Under the head of one M5 button screw, on the front of a robot's kicker frame, the clamping force has to be spread over an aluminium post. The post is 20 mm wide. From the corner where its outer edge crosses the top of a front bar, the screw's axis lies 5 mm inward and 22 mm up. The bar's top is a flat ledge in front of the post. The screw is 25 mm long, passes 12 mm of post, and needs at least 8 mm of thread in the plate behind. Clamping may reach 5 kN, and the frame takes knocks in play. The frame's other side has the same joint, mirrored, and the yearly need of ten covers both.

A button head bears on only about 47 mm² round a 5.5 mm hole, so 5 kN would press on the post with more than 100 MPa. A plate under the head spreads that.

It is 3 mm thick, which leaves 25 − 12 − 3 = 10 mm of screw in the thread. It is as wide as the post, 20 mm, and 30 mm high, so its lower edge rests on the bar. The bar goes on after the post, so the screw is left finger-tight until then. With the bar on and the plate pushed down against it, that edge keeps it from turning when the screw is tightened. The hole is off centre, 5 mm from the outer edge, and the 9.5 mm head still lies wholly on the plate. The outline is symmetrical, so the same piece turned over fits the other side.

With one hole and 1 mm corners, it is cut complete by laser from 6061 sheet, and tumbling takes off the burr.

The model, in CadQuery:

```python
"""Corner plate.

The origin is the middle of the face that lies on the post; x points to the post's outer edge, y up, and the screw's head seats on z = 3.
The corner where the post's outer edge crosses the bar's top is at x = 10, y = -15. For the other side the piece is turned over.
"""

import cadquery as cq

CLEAR = {3: 3.4, 4: 4.5, 5: 5.5, 6: 6.6}
FRAME_X = 108
UPRIGHT = (20, 12)
CHEEK_T = 10
CHEEK_X = FRAME_X - CHEEK_T / 2
CHEEK_FRONT_Z = 247
BUMPER_Z = 200
BUMPER_H = 25
CORNER_PLATE = (UPRIGHT[0], 30, 3)
CORNER_Z = BUMPER_Z + BUMPER_H + CORNER_PLATE[1] / 2


plate = (
    cq.Workplane("XY")
    .box(*CORNER_PLATE, centered=(True, True, False))
    .edges("|Z")
    .fillet(1)
    .faces(">Z")
    .workplane(origin=(0, 0, 0))
    .pushPoints([(CHEEK_X - FRAME_X + UPRIGHT[0] / 2, CHEEK_FRONT_Z - CORNER_Z)])
    .hole(CLEAR[5])
)

result = plate
```
